Torso of a toy robot, 50,000 a year, built by children. Datum: floor under the axle; x forward, y left, z up; mm.

- Base: deck at z 16, latch slots at x -10 to -6, y ±20.
- Gearbox: x -12.5 to 17.5, y ±16, top z 90; on it a rail, x -8.5 to -7, up to z 93, and a turret, x -3 to 8, y -8 to 5.5, up to z 100.
- Axle: at x 0, z 35; round it the gearbox's boss, 8 across, reaches out to y -22.5, and the left wheel's hub, 9.5 across, comes in to y 17.7.
- Arms: discs turning about y at z 110, inner faces at y ±25; webs 1.8 thick, hole 6.25, cross slot 14.6 x 3. Forcing one puts up to 76 N on a pivot.
- A rod moves along the left side at y 20.8.
- Head: split pin of 6, upright at x 0, y 0; collar at z 121.3, barbs at 112.7.
- Panel mast: from behind at z 110; collars 8.7 and 8.6 across at x -28 and -23, then two sprung ribs, to click every 16.4 degrees, and a barb at x -10.4; a 4 wide lug at x -32 to -29 must stop at ±98 degrees.
- Terminal box behind: peg sockets, 4.75 across, at z 62 and 92; hooks at z 78, y ±3.
- Leads pass through the back.

So many joints in one place suggest one moulding rather than a frame with brackets. It is clear ABS with 1.6 mm walls, 2.4 at the shoulders, 1.5 at the back and thinning to 1.2 at the chest's front edge, open at the front so that a single core forms the inside; only the neck's bore needs a slide.

The sides stand at y ±20.5, just clear of the rod. Each shoulder is a 6 mm peg with a flange behind the arm's web and two wings, 13 mm across, in front, so an arm goes on through its slot and turns to lock. At 76 N the peg sees 76 x 5.4 = 410 N mm, or 19 MPa. The wall it stands on sees more: round a stiff peg of radius r a plate sees about 0.95 M / (r t²), which with 1.6 mm would be 0.95 x 410 / (3 x 1.6²) = 51 MPa, and ABS yields at some 45. So the sides are thickened inward to 2.4 mm from z 100 up to the roof, which brings this down to 0.95 x 410 / (3 x 2.4²) = 23 MPa. A rail 15 mm below steadies the disc's rim.

The neck's bore is 6.25 mm and about 8 mm long, deepened by a pad under the top. Behind, an 11.6 mm socket takes the mast. Its inner end has 22 flutes for the clicks, and a part-round hood at its mouth stops the lug.

Hooks hold the body to the base, and two tongues drop over the gearbox's rail, so it is held top and bottom.

The part in FreeCAD (millimetres):

```python
"""Body."""

import math

import FreeCAD as App
import Part
from FreeCAD import Vector

WALL = 1.5
RIB = 1.2
DRAFT = 1  # degrees
FINE_DRAFT = 0.6  # on walls, ribs and bores
PLAY = 0.25  # running clearance, on the diameter or at each end
LEAD = 0.3  # lead-in chamfer
PEG_D = 4.6
PEG_CORE_D = 2.2
HOOK_T, HOOK_W, HOOK_L, HOOK_BARB, HOOK_NOSE = 1.2, 4, 5.6, 0.55, 2.4  # snap hooks
HOOK_GAP = 0.1
DECK_Z = 16
NOSE_X = 45
BASE_Y = 32.5
FUNNEL = 0.6
AXLE_Z = 35
CASE_TOP = 55
RIDGE_X = -8.5
RIDGE_H = 3
BODY_Y, BACK_X, CHEST_X, BODY_TOP, BODY_CHAMFER, BODY_WALL = 20.5, -16, 17, 119, 4.5, 1.6
BODY_EDGE = [(-6, 0), (-6, 43), (-3, 46), (-3, 75), (CHEST_X + 1, 93)]  # front edge of the sides
BODY_RIB_Y, BODY_RIB_X, BODY_RIB_Z = 12, -12.8, (36, 84)
TONGUE_Y, TONGUE_T = (4.5, 9.5), 2
SHOULDER_Z, SHOULDER_Y, SHOULDER_D, SHOULDER_TIP, SHOULDER_FLANGE_D = 110, 25, 6, 32, 10
WING_SPAN, WING_T, WING_L = 13, 2.6, 3
SHOULDER_PLAY, RAIL_DROP, RAIL_L = 0.15, 15.2, 9  # on each side of the disc, whose rim leans on a rail under the peg
SHOULDER_WALL, SHOULDER_WALL_Z = 2.4, 100  # the sides are thicker from here up, so that a forced arm doesn't make them yield round its peg
NECK_D = 6
NECK_BOSS_D = 12
NECK_PAD_W = 9.4
NECK_FOOT = 113
WIRE_HOLE_D, WIRE_HOLE_Y, WIRE_HOLE_Z = 4, 10, 104
MAST_SOCKET_D, MAST_SOCKET_X, MAST_BORE, PRONG_X = 11.6, -29, 8.8, -22.2
MAST_BOSS_D, MAST_BOSS_X = 10.8, -10.5  # the socket runs on into the chest
CLICKS, CLICK_BORE, CLICK_DEPTH, CLICK_LAND, CLICK_L = 22, 7.2, 0.35, 0.1, 2.6  # flutes with flanks of 45 degrees that hold the mast where it is set
ADAPTER_PEG_Z = (62, 92)
ADAPTER_PEG_L = 5
ADAPTER_HOOK_Y, ADAPTER_HOOK_Z = 3, 78
DISC_WEB_T = 1.8
YOKE_Z = 122.5
YOKE_T = 2.4
CLICK = 360 / CLICKS
MAST_SWING = 6 * CLICK
MAST_LUG = (3, 4)

level = App.Placement()
back = App.Placement(Vector(0, 0, 0), App.Rotation(Vector(1, 1, 1), 120))  # x along Y, y along Z, normal +X
across = App.Placement(Vector(0, 0, 0), App.Rotation(Vector(1, 0, 0), 90))  # x along X, y along Z, normal -Y
socket = back * App.Placement(Vector(0, SHOULDER_Z, 0), App.Rotation())


def polar(r, angle, about=(0, 0)):
    return about[0] + r * math.cos(math.radians(angle)), about[1] + r * math.sin(math.radians(angle))


def slope(length, draft=FINE_DRAFT):
    return length * math.tan(math.radians(draft))


def drafted(outline, z0, z1, plane=level, draft=FINE_DRAFT):
    """Extrudes the outline from z0 to z1 of the plane; it narrows by the draft on the way."""
    inset = slope(abs(z1 - z0), draft)
    points = [Vector(x, y, 0) for x, y in outline]
    if sum(a.cross(b).z for a, b in zip(points, points[1:] + points[:1])) < 0:
        points.reverse()
    count = len(points)
    normals = []
    for i in range(count):
        side = (points[(i + 1) % count] - points[i]).normalize()
        normals.append(Vector(-side.y, side.x, 0))

    roots = [p + Vector(0, 0, z0) for p in points]
    tops = [p + Vector(0, 0, z1) for p in points]
    faces, rim, tips = [], [], []
    for i in range(count):
        m, n = normals[i - 1], normals[i]
        if m.cross(n).z < -1e-6:  # an inner corner opens into a cone
            tips.append((tops[i] + m * inset, tops[i] + n * inset))
        else:
            tip = tops[i] + (m + n) * (inset / (1 + m.dot(n)))
            tips.append((tip, tip))
    for i in range(count):
        j = (i + 1) % count
        m, n = normals[i - 1], normals[i]
        if m.cross(n).z < -1e-6:
            middle = tops[i] + (m + n).normalize() * inset
            rim.append(Part.Arc(tips[i][0], middle, tips[i][1]).toShape())
            flank = Part.LineSegment(roots[i], tips[i][0]).toShape()
            faces += flank.revolve(roots[i], Vector(0, 0, -1), math.degrees(m.getAngle(n))).Faces
        rim.append(Part.LineSegment(tips[i][1], tips[j][0]).toShape())
        faces.append(Part.Face(Part.makePolygon([roots[i], roots[j], tips[j][0], tips[i][1], roots[i]])))
    faces.append(Part.Face(Part.makePolygon(roots + roots[:1])))
    faces.append(Part.Face(Part.Wire(rim)))
    return Part.Solid(Part.Shell(faces)).transformed(plane.toMatrix())


def turned(points, place):
    """Revolves an outline of (radius, z) about Z."""
    outline = [Vector(r, 0, z) for r, z in points]
    face = Part.Face(Part.makePolygon(outline + outline[:1]))
    return face.revolve(Vector(0, 0, 0), Vector(0, 0, 1), 360).transformed(place.toMatrix())


def post(at, z0, z1, d, plane=level, draft=FINE_DRAFT, lead=0):
    """A boss or peg from its root at z0 to its tip at z1, where it is d across."""
    way = 1 if z1 > z0 else -1
    tip = [(d / 2, z1 - way * lead), (d / 2 - lead, z1)] if lead else [(d / 2, z1)]
    place = plane * App.Placement(Vector(at[0], at[1], 0), App.Rotation())
    return turned([(0, z0), (d / 2 + slope(abs(z1 - z0), draft), z0), *tip, (0, z1)], place)


def bore(at, z0, z1, d, plane=level, draft=0, lead=LEAD):
    """A cored hole from its chamfered mouth at z0 to z1, where it is d across."""
    way, mouth = 1 if z1 > z0 else -1, d / 2 + slope(abs(z1 - z0), draft)
    start = [(mouth + lead, z0), (mouth, z0 + way * lead)] if lead else [(mouth, z0)]
    place = plane * App.Placement(Vector(at[0], at[1], 0), App.Rotation())
    return turned([(0, z0), *start, (d / 2, z1), (0, z1)], place)


def oblong(x0, x1, y0, y1):
    return [(x0, y0), (x1, y0), (x1, y1), (x0, y1)]


def hook(x, way, deck, root=HOOK_T):
    """A snap hook that hangs through the deck, its barb on the side `way` of x."""
    catch, heel = deck - HOOK_L, x - way * HOOK_T
    return [(x - way * root, deck + 1), (x, deck + 1), (x, catch), (x + way * HOOK_BARB, catch), (x + way * HOOK_BARB, catch - 0.4),
            (x - way * LEAD, catch - HOOK_NOSE), (heel, catch - HOOK_NOSE)]


def body_outline(inset=0):
    y, top, corner = BODY_Y - inset, BODY_TOP - inset, BODY_CHAMFER - inset * (2 - 2**0.5)
    half = [(y, DECK_Z - 1), (y, top - corner), (y - corner, top)]
    return half + [(-a, b) for a, b in half[::-1]]


def full_width(points):
    """Extrudes an outline of (x, z) across the whole width."""
    outline = [Vector(x, -2 * BASE_Y, z) for x, z in points]
    return Part.Face(Part.makePolygon(outline + outline[:1])).extrude(Vector(0, 4 * BASE_Y, 0))


def below(x, z, rise):
    """All that lies below a plane through (x, z) with this rise along X."""
    return full_width([(-NOSE_X, z + (-NOSE_X - x) * rise), (NOSE_X, z + (NOSE_X - x) * rise), (NOSE_X, 0), (-NOSE_X, 0)])


def body_front():
    """All that lies before the front edges of the body's sides."""
    return full_width([*BODY_EDGE, (2 * NOSE_X, BODY_EDGE[-1][1]), (2 * NOSE_X, 0)])


TONGUE_Z = AXLE_Z + CASE_TOP + 0.5, AXLE_Z + CASE_TOP + RIDGE_H + PLAY
TONGUE_X = RIDGE_X + WALL + PLAY


def tongue_window(way):
    """The opening under a tongue, back through the wall."""
    return drafted(oblong(way * (TONGUE_Y[0] - LEAD), way * (TONGUE_Y[1] + LEAD), TONGUE_Z[0] - LEAD, TONGUE_Z[1] + 0.1), BACK_X, TONGUE_X, back)


def click_room(start):
    """The fluted end of the mast's socket, along Z; it narrows by the draft."""
    r, half = CLICK_BORE / 2, CLICK_LAND / 2
    reach = r + CLICK_DEPTH + half
    x = (reach + math.sqrt(2 * r**2 - reach**2)) / 2  # where the flanks meet the bore
    flute = [(x, x - reach), (r + CLICK_DEPTH, -half), (r + CLICK_DEPTH, half), (x, reach - x)]
    sections = []
    for z in (start, MAST_BOSS_X):
        size = 1 + slope(MAST_BOSS_X - z, DRAFT) / r

        def spot(point, angle):
            c, s = polar(size, angle)
            return Vector(point[0] * c - point[1] * s, point[0] * s + point[1] * c, z)

        edges = []
        for i in range(CLICKS):
            angle = 90 + i * CLICK
            corners = [spot(p, angle) for p in flute]
            edges += [Part.LineSegment(a, b).toShape() for a, b in zip(corners, corners[1:])]
            following = spot(flute[0], 90 + (i + 1) % CLICKS * CLICK)
            edges.append(Part.Arc(corners[-1], spot((r, 0), angle + CLICK / 2), following).toShape())
        sections.append(Part.Wire(edges))
    return Part.makeLoft(sections, True, True)


ceiling, boss_top = BODY_TOP - BODY_WALL, YOKE_Z - YOKE_T / 2 - 0.05

# lengthens the neck's bearing
y, x = polar(NECK_PAD_W / 2, DRAFT)
foot = y + slope(x - BACK_X, DRAFT)
flanks = Part.makePolygon([Vector(x, y, BODY_TOP), Vector(BACK_X, foot, BODY_TOP), Vector(BACK_X, -foot, BODY_TOP), Vector(x, -y, BODY_TOP)])
nose = Part.Arc(Vector(x, -y, BODY_TOP), Vector(NECK_PAD_W / 2, 0, BODY_TOP), Vector(x, y, BODY_TOP)).toShape()
pad = Part.Face(Part.Wire(flanks.Edges + [nose])).extrude(Vector(0, 0, NECK_FOOT - BODY_TOP - 1))
pad = pad.cut(below(0, NECK_FOOT, slope(1)))

room = drafted(body_outline(BODY_WALL - slope(CHEST_X)), CHEST_X, BACK_X + WALL, back)
room = room.cut(pad)
room = room.cut(post((0, SHOULDER_Z), BACK_X, MAST_BOSS_X, MAST_BOSS_D, back))
for way in (1, -1):  # ribs that bear on the gearbox
    room = room.cut(drafted(oblong(way * BODY_RIB_Y - RIB / 2, way * BODY_RIB_Y + RIB / 2, *BODY_RIB_Z), BACK_X, BODY_RIB_X, back))
for way in (1, -1):  # thicker sides behind the shoulders' pegs
    room = room.cut(drafted(oblong(way * (BODY_Y - SHOULDER_WALL - slope(-BACK_X)), way * BODY_Y, SHOULDER_WALL_Z, BODY_TOP), BACK_X, CHEST_X + 1, back))

y = -SHOULDER_Y - DISC_WEB_T - SHOULDER_PLAY
wing_outline = oblong(y, y - WING_L, SHOULDER_Z - WING_T / 2, SHOULDER_Z + WING_T / 2)
wings = drafted(wing_outline, 0, WING_SPAN / 2, back).fuse(drafted(wing_outline, 0, -WING_SPAN / 2, back)).removeSplitter()
wings = wings.makeFillet(1.1, [e for e in wings.Edges if abs(e.CenterOfMass.x) > WING_SPAN / 2 - 0.01 and e.BoundBox.ZLength < 0.1])

shoulder = post((0, SHOULDER_Z), BODY_Y - 1, SHOULDER_TIP, SHOULDER_D, across, draft=0, lead=0.5)
shoulder = shoulder.fuse(post((0, SHOULDER_Z), SHOULDER_Y - SHOULDER_PLAY - WALL, SHOULDER_Y - SHOULDER_PLAY, SHOULDER_FLANGE_D, across, draft=0))
shoulder = shoulder.fuse(wings)

rail_z = SHOULDER_Z - RAIL_DROP
rail = drafted(oblong(1 - BODY_Y, SHOULDER_PLAY - SHOULDER_Y, rail_z - WALL / 2, rail_z + WALL / 2), 0, RAIL_L, back)
rail = rail.makeChamfer(1, [e for e in rail.Edges if e.CenterOfMass.x > RAIL_L - 0.01 and e.CenterOfMass.y < 0.5 - SHOULDER_Y])

# its edges stop the mast's lug
hood = post((0, 0), MAST_SOCKET_X, MAST_SOCKET_X - MAST_LUG[0], MAST_SOCKET_D - 2 * slope(MAST_LUG[0]), socket)
half = [polar(MAST_LUG[1] / 2, MAST_SWING, polar(r, MAST_SWING - 90)) for r in (MAST_BORE / 4, MAST_SOCKET_D)]
half.append((MAST_SOCKET_D, MAST_SOCKET_D))
hood = hood.common(drafted(half + [(-a, b) for a, b in half[::-1]], MAST_SOCKET_X, MAST_SOCKET_X - MAST_LUG[0], socket))

body = drafted(body_outline(), 0, CHEST_X, back).fuse(drafted(body_outline(), 0, BACK_X, back))
body = body.cut(room)
body = body.cut(body_front())
body = body.cut(below(BODY_EDGE[0][0], DECK_Z, -slope(1)))
for part in (shoulder, rail):
    body = body.fuse(part)
    body = body.fuse(part.mirror(Vector(0, 0, 0), Vector(0, 1, 0)))
body = body.fuse(post((0, 0), BODY_TOP - 1, boss_top, NECK_BOSS_D, draft=0))
body = body.cut(bore((0, 0), boss_top, NECK_FOOT - 1, NECK_D + PLAY, lead=0.5))
body = body.cut(drafted(oblong(WALL - NECK_PAD_W / 2, NECK_PAD_W / 2 - WALL, SHOULDER_Z + MAST_SOCKET_D / 2 + LEAD, ceiling), BACK_X, -NECK_PAD_W / 2, back))
body = body.fuse(post((0, SHOULDER_Z), BACK_X, MAST_SOCKET_X, MAST_SOCKET_D, back))
body = body.fuse(hood).removeSplitter()
flutes = MAST_BOSS_X - CLICK_L
body = body.cut(bore((0, SHOULDER_Z), MAST_SOCKET_X - MAST_LUG[0], flutes - FUNNEL, MAST_BORE - 2 * slope(flutes - FUNNEL - PRONG_X), back, FINE_DRAFT))
body = body.cut(bore((0, SHOULDER_Z), flutes - FUNNEL, flutes + 1, CLICK_BORE - 0.1, back, lead=FUNNEL))
body = body.cut(click_room(flutes - 1).transformed(socket.toMatrix()))
for way in (1, -1):
    slot = oblong(way * (ADAPTER_HOOK_Y - HOOK_T - HOOK_BARB - HOOK_GAP), way * (ADAPTER_HOOK_Y + HOOK_GAP),
                  ADAPTER_HOOK_Z - HOOK_W / 2 - HOOK_GAP, ADAPTER_HOOK_Z + HOOK_W / 2 + HOOK_GAP)
    body = body.cut(drafted(slot, BACK_X, BACK_X + WALL, back, 0))
for z in ADAPTER_PEG_Z:  # cored from the back of the wall
    body = body.fuse(post((0, z), BACK_X, BACK_X - ADAPTER_PEG_L, PEG_D, back, lead=LEAD))
    body = body.cut(bore((0, z), BACK_X + WALL, BACK_X - ADAPTER_PEG_L + RIB, PEG_CORE_D, back, FINE_DRAFT, 0))
for way in (1, -1):
    tongue = oblong(way * TONGUE_Y[0], way * TONGUE_Y[1], TONGUE_Z[0], TONGUE_Z[1] + TONGUE_T)  # drops over the gearbox's ridge
    body = body.fuse(drafted(tongue, BACK_X + WALL, TONGUE_X + TONGUE_T, back))
    body = body.cut(tongue_window(way))
    body = body.cut(bore((way * WIRE_HOLE_Y, WIRE_HOLE_Z), BACK_X, BACK_X + WALL, WIRE_HOLE_D, back))
    body = body.fuse(drafted(hook(way * (BODY_Y - LEAD), way, DECK_Z, WALL), BODY_EDGE[0][0], BODY_EDGE[0][0] - HOOK_W, back))

result = body.removeSplitter()
Part.show(result)
```
